A robot's cabinet is open at the rear so that its paint tank can be pulled out for washing, and we need the removable closure. Measure forward from the cabinet's rear line and up from its floor. The side walls' outer faces are 467 mm apart and begin 48 mm forward. Each has five M4 nuts, 62 mm forward, at heights of 25, 168, 311, 454 and 597 mm. A side door's edge starts 82 mm forward. The floor below and the cabinet tier above are both 470 mm wide with 35 mm corner radii, 620 mm apart, and the closure should run flush with them. It has to shed splashes and stand being leaned on.

One sheet wrapped round the rear closes back and corners together and needs no frame. It is 1.5 mm DC01, laser-cut, with its corners rolled, then powder coated.

Laid over the side walls, 467 + 2 x 1.5 mm makes exactly the 470 mm of the parts above and below. The corners have the same 35 mm outside radius. That is too large for a sharp press-brake fold, hence rolling; it also stiffens the sheet.

The sides reach 80 mm forward. They lap the walls by 32 mm, with the screws 14 mm in from the walls' edge, and stop 2 mm short of the door. The height is 618 mm, so the cover slides out under the upper tier without scraping it. But this leaves a 2 mm slot across the back and round both corners, open straight into the cabinet: the bare sheet would let in splashes and water that runs down the tier above. So a strip of closed-cell foam, 10 mm thick and 15 mm high, is glued inside the top edge after coating. It runs from one side wall round to the other, with its ends against the walls' edges, and stands 3 mm above the cover's edge, so that the tier squeezes it by 1 mm and the slot is shut.

Ten M4 screws, five a side, hold it. It weighs about 4.4 kg, which one person can take off alone.

CAD program (CadQuery, mm):

```python
"""Rear cover."""

import cadquery as cq

CLEAR = {3: 3.4, 4: 4.5, 5: 5.5, 6: 6.6, 8: 9, 12: 13.5}
SHEET = 1.5
CAB_REAR = -380
CAB_W = 470
CAB_R = 35
FLOOR_Z = 315
SPLIT_Z = 935
COVER_END = -300
COVER_SCREW_X = -318
COVER_SCREW_Z = (340, 483, 626, 769, 912)


def channel(web, leg, t, r, length):
    """A folded U along z: the web's outside lies on x = 0, and the legs point to +x."""
    outside = (
        cq.Workplane("XY")
        .box(leg, web, length, centered=(False, True, False))
        .edges("|Z and <X")
        .fillet(r + t)
    )
    inside = (
        cq.Workplane("XY", origin=(t, 0, 0))
        .box(leg - t, web - 2 * t, length, centered=(False, True, False))
        .edges("|Z and <X")
        .fillet(r)
    )
    return outside.cut(inside)


# The foam strip glued inside the top edge, which shuts the 2 mm slot under the upper tier, is not drawn
cover = channel(CAB_W, COVER_END - CAB_REAR, SHEET, CAB_R - SHEET, SPLIT_Z - FLOOR_Z - 2)

screw_holes = (
    cq.Workplane("XZ")
    .pushPoints([(COVER_SCREW_X - CAB_REAR, z - FLOOR_Z) for z in COVER_SCREW_Z])
    .circle(CLEAR[4] / 2)
    .extrude(CAB_W / 2, both=True)
)

result = cover.cut(screw_holes)
```
